Keep splash water out of an electronics box on a scrubber. The box has a ring of sheet-steel walls, 348 × 262 mm outside and 1.5 mm thick, with outer corners of 3 mm radius. A flat-bottomed cover goes over it, 364 × 276 mm inside and on the same centre. When its screws are tight, 3.5 mm remain between the walls' bare edge and the cover's floor.

The seal belongs in that gap and must stay with the cover when a fitter takes it off, then seal again. The cover is 1 mm aluminium and bends if the seal pushes hard. 200 a year.

A thin edge against a thin cover calls for something soft, so I choose closed-cell sponge. It takes up no water and lets the steel edge sink in with little force. At 5 mm thick it is squeezed to 3.5 mm, or 30%, which leaves some travel for an uneven cover.

The ring is 12 mm wide and runs along the walls' outline. That leaves 6 mm of sponge outside the edge and 4.5 mm inside, so a cover that goes on slightly askew still seals. Outside it measures 360 × 274 mm and drops into the cover with 1 to 2 mm to spare on each side.

It is cut in one piece on a steel-rule die, so no corner has a joint that could leak. The corners have 8 mm radius outside and 2 mm inside. Glued to the cover, it comes off and goes back with it.

CAD program (build123d, mm):

```python
"""Box gasket."""

from build123d import *

UP = (0, 0, 1)
CUT = Mode.SUBTRACT
BOX_HALF = 139
BOX_HEIGHT = 364
BOX_WALL_INSET = 8
GASKET_WIDTH = 12
GASKET_T = 5
GASKET_CORNERS = (8, 2)


def outline(*corners):
    """A sketch through corners (x, y) or (x, y, radius)."""
    with BuildSketch() as sketch:
        with BuildLine():
            Polyline(*[c[:2] for c in corners], close=True)
        make_face()
        for x, y, radius in (c for c in corners if len(c) > 2):
            fillet(sketch.vertices().sort_by_distance((x, y, 0))[0], radius)
    return sketch.sketch


def block(xs, ys, zs, r=0, mode=Mode.ADD):
    """A block between two x, two y and two z (one number stands for plus and minus), with upright edges of radius r."""
    (x0, x1), (y0, y1), (z0, z1) = [sorted(v) if isinstance(v, tuple) else (-v, v) for v in (xs, ys, zs)]
    corners = [(x0, y0), (x1, y0), (x1, y1), (x0, y1)]
    extrude(Pos(0, 0, z0) * outline(*[(*c, r) if r else c for c in corners]), z1 - z0, dir=UP, mode=mode)


RING_HALF = (BOX_HALF - BOX_WALL_INSET, BOX_HEIGHT / 2 - BOX_WALL_INSET)

(y, x), half = RING_HALF, GASKET_WIDTH / 2
with BuildPart() as p:
    block(x + half, y + half, (0, GASKET_T), r=GASKET_CORNERS[0])
    block(x - half, y - half, 2 * GASKET_T, r=GASKET_CORNERS[1], mode=CUT)

result = p.part
```
